- Passes the push of a suspension lever into the slotted tail of a cast aluminium rocker, in a warehouse robot.
- Datum: the lever's flat face. A hardened pin of 15.98 mm stands square on it, and the underside of its 22 mm head is 19.2 mm from the face.
- The rocker's slot is centred on the pin: 24.1 mm high, 36 mm long, corners of 5 mm radius. It reaches from 5 to 21 mm off the face.
- Load: up to 2.7 kN, square to the slot's long sides, when the caster behind the lever carries its full rating.
- Motion: the pin turns about 5° each way, and the joint shifts about half a millimetre along the slot.
- Dry, dusty indoor floor; greased at assembly.
- 1,600 a year.

A round pin straight in the slot would touch the aluminium along a line. A flat-sided block turns that into two area contacts: the pin turns in its bore, and its flats slide in the slot.

It is phosphor bronze, which runs well on both the hard pin and the aluminium. I mill it all round from flat bar, bore it and face it to length.

The height is 24 mm, for 0.1 mm of play in the slot. The thickness is 19 mm, which leaves 0.2 mm under the pin's head. The length is 22 mm, well inside the 26 mm of straight slot between the corner radii. The four edges that run along the pin have a 2 mm radius.

About 14 mm of the thickness lies in the slot, so at 2.7 kN the flats carry 2,700/(18 × 14) = 10.7 MPa. The bore is 16.03 mm with 0.5 mm lead-ins and sees 2,700/(16 × 18) = 9.4 MPa. Both are modest for slow, greased bronze.

The model, in build123d:

```python
"""Slide block. Z runs along the pin, from the end at the lever's face; X lies along the slot, and Y is its height."""

from build123d import *

SLIDE = (22, 24, 19)
PIN_D = 16
CHAMFER = 0.5  # lead-in at each end of the bore
UP = (0, 0, 1)


def revolved(profile):
    """A solid about Z through (radius, z) corners."""
    return Solid.revolve(Face(Wire.make_polygon([(r, 0, z) for r, z in profile])), 360, Axis.Z)


def slab(width, height, corner=0):
    """A rectangle about the origin; with the largest corner it is a slot or a circle."""
    with BuildSketch(mode=Mode.PRIVATE) as outline:
        if width == height == 2 * corner:
            Circle(corner)
        elif min(width, height) == 2 * corner:
            SlotOverall(max(width, height), 2 * corner, rotation=90 * (height > width))
        elif corner:
            RectangleRounded(width, height, corner)
        else:
            Rectangle(width, height)
    return outline.sketch.face()


def prism(face, plane, length, start=0.0):
    return Solid.extrude(plane.offset(start) * face, plane.z_dir * length)


def block(size, where=(0, 0, 0), corner=0, mode=Mode.ADD):
    """A box that stands on a point, with rounded upright corners."""
    add(Pos(*where) * prism(slab(size[0], size[1], corner), Plane.XY, size[2]), mode=mode)


def bore_through(d, where, along, length):
    """A bore with a lead-in at each end."""
    r = d / 2
    side = [(r + CHAMFER, -1), (r + CHAMFER, 0), (r, CHAMFER), (r, length - CHAMFER), (r + CHAMFER, length), (r + CHAMFER, length + 1)]
    add(Plane(where, z_dir=along) * revolved([(0, -1), *side, (0, length + 1)]), mode=Mode.SUBTRACT)


SLIDE_BORE = PIN_D + 0.03

with BuildPart() as slide:
    block(SLIDE, corner=2)
    bore_through(SLIDE_BORE, (0, 0, 0), UP, SLIDE[2])

result = slide.part
```
